Air for our misting head enters through a group of small holes in its left side wall, which is ABS. They need a cover that keeps out falling drops and holds a washable foam filter, which the user pulls out rearward without tools.

Positions are from the head's rear lower corner, forward and up. The wall itself starts 1.5 mm forward of it, in front of the steel back plate. The holes cover 18 to 54 mm forward and 56 to 132 mm up. The filter is 11 mm thick and soft, with a pull tab 30 mm wide at mid-height of its rear edge.

The wall is flat only above a line that runs 16 mm up as far as 38 mm forward, then climbs to 26 mm up at 50 forward and 39 mm up at 66 forward. The cover must sit wholly on the flat. The space behind the wall's rear edge is open. The room's air carries some mist. We need 300 a year, and it is in plain view.

Drops fall and the room's air carries mist, so the cover is a blister closed on top, below and in front, and open only to the rear. The filter slides in and out through that same opening.

It is 60 mm long, 130 mm tall and 13 mm proud, set 6 mm forward and 20 mm up, which covers every hole. Walls of 2 mm leave 11 mm inside, the filter's thickness. The lower front corner has a 40 mm radius; with the upper corner's 16 mm it would hang over the wall's rising edge.

Two lips, each 32 mm long, stand 3 mm in from the outer wall at the open edge. The soft pad is squeezed past them and swells behind. The 42 mm between them leaves room for the 30 mm tab.

ABS cements straight to the wall. Moulding gives the even, visible surface and the small lips in one piece. The sides lean 5° for release, and the outer edge is rounded by 6 mm.

CAD program (CadQuery, mm):

```python
"""Intake hood.

The origin is the hood's own rear lower corner on the wall, 6 mm forward and 20 mm up from the head's.
x runs forward, y up and z out from the wall.
"""

import cadquery as cq

HOOD = (60, 130, 13)
HOOD_R = (40, 16)
HOOD_EDGE = 6
HOOD_T = 2
HOOD_DRAFT = 5
FILTER_LIP = 3
FILTER_TAB = (20, 30)


def hood_outline(inset, behind):
    front, bottom, top = HOOD[0] - inset, inset, HOOD[1] - inset
    r_bottom, r_top = HOOD_R[0] - inset, HOOD_R[1] - inset
    return (
        cq.Workplane("XY")
        .moveTo(-behind, bottom)
        .lineTo(front - r_bottom, bottom)
        .tangentArcPoint((front, bottom + r_bottom), relative=False)
        .lineTo(front, top - r_top)
        .tangentArcPoint((front - r_top, top), relative=False)
        .lineTo(-behind, top)
        .close()
    )


def hood_body(wall):
    """The intake's blister, running on past its open rear edge."""
    return (
        hood_outline(wall, 20)
        .extrude(HOOD[2] - wall, taper=HOOD_DRAFT)
        .faces(">Z")
        .edges("not <X")
        .fillet(HOOD_EDGE - wall)
    )


HOOD_EDGE_PLANE = cq.Plane.named("YZ").rotated((HOOD_DRAFT, 0, 0))

lip = (HOOD[1] - FILTER_TAB[1]) / 2 - 3 * HOOD_EDGE
lips = (  # lips that keep the filter in, beside its tab
    cq.Workplane("XY", origin=(0, HOOD[1] / 2, HOOD[2] - HOOD_T - FILTER_LIP))
    .rarray(1, HOOD[1] - 4 * HOOD_EDGE - lip, 1, 2)
    .box(2 * FILTER_LIP - 1, lip, FILTER_LIP, centered=(True, True, False))
)
behind_edge = cq.Workplane(HOOD_EDGE_PLANE).rect(3 * HOOD[1], 6 * HOOD[2]).extrude(-40)

hood = hood_body(0).cut(hood_body(HOOD_T)).union(lips).cut(behind_edge)

result = hood
```
